A motor sits in a steel tube, and its leads come out through a slot with raw steel edges. They need a guide that turns them along the tube and keeps them off the steel. 200 a year.

Datum: the tube's axis, and its open end.
- Tube: 52 mm outside, 49 mm inside. The slot is 12 mm wide, open at the end, closed at 25.5 mm with 3 mm corner radii.
- Leads: three of 2.2 mm and five of 1.1 mm. They rise from 19 mm off the axis, between 16 and 23 mm from the open end, and must leave toward that end, outside the tube.
- An end cap follows into the tube. Its shoulder, 46.5 mm across, stops 13 mm from the open end. A slimmer tail runs on inward, within 19.5 mm of the axis on the slot's side. A 10 mm slot for the leads runs through tail and shoulder, in line with the tube's.

The motor's case runs up to 55 K above a 35 °C room, and the end cap, its heat sink, nearly as hot; the part touches the tube and can touch the cap. It must go on after the leads are connected, and stay put without tools.

The shape is a small box with a groove round its neck, hard to mould and needed 200 times a year: a case for filament printing. ASA softens near 100 °C, so without load it holds its shape on the warm tube and against a cap at up to 90 °C.

The neck is 11.6 mm wide and slides along the slot. A groove round it takes the tube's 1.5 mm wall with 0.2 mm to spare on each side. Inside the tube a 2 mm foot remains. The end cap comes to rest 0.2 mm behind it, so the hood is trapped between cap and slot end and needs no screw.

The channel is 9 mm wide and reaches 29.5 mm from the axis, enough for the thick leads above the thin ones. It is open below and toward the tube's end; a closed back turns the leads. The roof is 1 mm thick.

It is printed standing on its mouth, and the support under the closed back pulls out through it. The outer corners are rounded to 4 mm.

The part in CadQuery (millimetres):

```python
"""Lead hood. Slides into the tube's slot and turns the leads along the tube; z = 0 is its mouth, and the tube's axis is z."""

import cadquery as cq

PLATE_T, PLATE_IN = 5, 32
PLATE_OUT = PLATE_IN + PLATE_T
TUBE_D, TUBE_BORE = 52, 49
SLOT_W, SLOT_L, SLOT_ROUND = 12, 25.5, 3
CAP_L = 18
CAP_OUT = 42
HOOD_W, HOOD_L, HOOD_TOP, HOOD_ROUND, HOOD_BACK_ROUND = 14.5, 13.5, 30.5, 4, 4
HOOD_WALL, HOOD_PLAY, HOOD_ROOM_W, HOOD_FOOT_T = 1, 0.2, 9, 2
HOOD_MOUTH = CAP_OUT - CAP_L - HOOD_PLAY
HOOD_NECK_L = HOOD_MOUTH - (PLATE_OUT - SLOT_L) - HOOD_PLAY

outside, inside = TUBE_D / 2 + HOOD_PLAY, TUBE_BORE / 2 - HOOD_PLAY

side = (
    cq.Workplane("YZ")
    .polyline([(0, 0), (0, -HOOD_L), (HOOD_TOP, -HOOD_L), (HOOD_TOP, 0)])
    .close()
    .extrude(HOOD_W / 2, both=True)
    .faces(">Y")
    .edges("<Z")
    .fillet(HOOD_BACK_ROUND)
)
outline = (
    cq.Workplane("XY")
    .center(0, HOOD_TOP / 2)
    .rect(HOOD_W, HOOD_TOP)
    .extrude(-HOOD_L)
    .edges("|Z")
    .fillet(HOOD_ROUND)
    .cut(cq.Workplane("XY").circle(inside - HOOD_FOOT_T).extrude(-HOOD_L))
)

# A groove for the tube's wall runs round the neck
neck = (
    cq.Workplane("XZ")
    .rect(SLOT_W - 2 * HOOD_PLAY, 2 * HOOD_NECK_L)
    .extrude(-HOOD_TOP)
    .edges("|Y")
    .fillet(SLOT_ROUND)
)
groove = cq.Workplane("XY").circle(outside).circle(inside).extrude(-HOOD_L).cut(neck)

room = (
    cq.Workplane("XY")
    .center(0, (HOOD_TOP - HOOD_WALL) / 2)
    .rect(HOOD_ROOM_W, HOOD_TOP - HOOD_WALL)
    .extrude(HOOD_WALL - HOOD_NECK_L)
    .edges("|Z")
    .fillet(HOOD_WALL)
)

result = side.intersect(outline).cut(groove).cut(room)
```
